- Lead a robot's cables up through its turning base joint and keep the joint's grease away from them.
- Datum: the underside of the fixed deck, measured upward on the joint axis.
- Deck: 20 mm thick, Ø70 bore, with four M5 threads on Ø86 in its underside. Grease stands above it.
- Above the deck, the reducer's fixed and turning parts have bores of Ø72 and more.
- A 70 × 90 × 10 lip seal in the turntable lies at 142 to 152 mm. Its lip rubs at about 144 mm and is in place before this part comes in from below. A dust lip rubs near the seal's upper end, at about 151 mm.
- A cable gland turns at 157 mm.
- Inside: twelve cables in a Ø58 bundle, twisting 185° each way.
- Rubbing speed: 0.1 m/s at most.
- Make 200 a year.

Two diameters nearly settle the section: the cables need more than Ø58 inside, and the seal needs Ø70 outside. A Ø62 bore leaves a 4 mm wall and 2 mm round the bundle.

The sleeve is turned from C45, then hardened and ground for the seal lip.

- **Length:** 155 mm above the flange, so that the top ends 2 mm below the turning gland.
- **Top:** the outside tapers to Ø67 over the last 3 mm. It leads the lips on and starts at 152 mm, the seal's upper end, so both lips rub on the full diameter. With a 5 mm taper the sleeve would already be 0.6 mm under Ø70 at 151 mm, and the dust lip would barely touch it. The bore's ends have 1.5 mm chamfers, so twisting cables meet no sharp edge.
- **Flange:** Ø98 × 6 with four 5.5 mm holes. It bears on the deck's underside, so the sleeve can be fitted and removed from below.
- **Static seal:** an O-ring groove, 3.4 wide and 2 deep, lies 8 mm above the flange, inside the deck's bore.

CAD program (CadQuery, mm):

```python
"""Cable sleeve. Leads the harness through the turning base joint and keeps the grease from it; hardened and ground under the seal."""

import cadquery as cq

LEAD = 0.5
PLAY = 0.04
CLEARANCE = {3: 3.4, 4: 4.5, 5: 5.5, 6: 6.6, 8: 9, 10: 11, 12: 13.5}
CORD_GROOVE = (3.4, 2)
DECK_UNDER = 205
SLEEVE_D, SLEEVE_BORE, SLEEVE_TOP, SLEEVE_FLANGE, SLEEVE_FLANGE_H, SLEEVE_PCD, SLEEVE_SCREWS, SLEEVE_CORD_Z = 70, 62, 360, 98, 6, 86, 4, 8
SLEEVE_TAPER = (3, 3)  # leads the seal's lips on, and starts at the seal's upper end: off the diameter, and long
BORE_LEAD = 1.5


def cord_groove(d, z):
    """Points (radius, z) for an O-ring's groove in a round of diameter d, going up."""
    width, depth = CORD_GROOVE
    r = d / 2
    return [(r, z - width / 2), (r - depth, z - width / 2), (r - depth, z + width / 2), (r, z + width / 2)]


top, d = SLEEVE_TOP - DECK_UNDER, SLEEVE_D - PLAY
bore_r, flange_r = SLEEVE_BORE / 2, SLEEVE_FLANGE / 2

half_section = [
    (bore_r, BORE_LEAD - SLEEVE_FLANGE_H),
    (bore_r + BORE_LEAD, -SLEEVE_FLANGE_H),
    (flange_r - LEAD, -SLEEVE_FLANGE_H),
    (flange_r, LEAD - SLEEVE_FLANGE_H),
    (flange_r, -LEAD),
    (flange_r - LEAD, 0),
    (d / 2, 0),
    *cord_groove(d, SLEEVE_CORD_Z),
    (d / 2, top - SLEEVE_TAPER[1]),
    ((SLEEVE_D - SLEEVE_TAPER[0]) / 2, top),
    (bore_r + BORE_LEAD, top),
    (bore_r, top - BORE_LEAD),
]
sleeve = cq.Workplane("XZ").polyline(half_section).close().revolve(360, (0, 0, 0), (0, 1, 0))

screw_holes = (
    cq.Workplane("XY", origin=(0, 0, -SLEEVE_FLANGE_H))
    .polarArray(SLEEVE_PCD / 2, 0, 360, SLEEVE_SCREWS)
    .circle(CLEARANCE[5] / 2)
    .extrude(SLEEVE_FLANGE_H)
)

result = sleeve.cut(screw_holes)
```
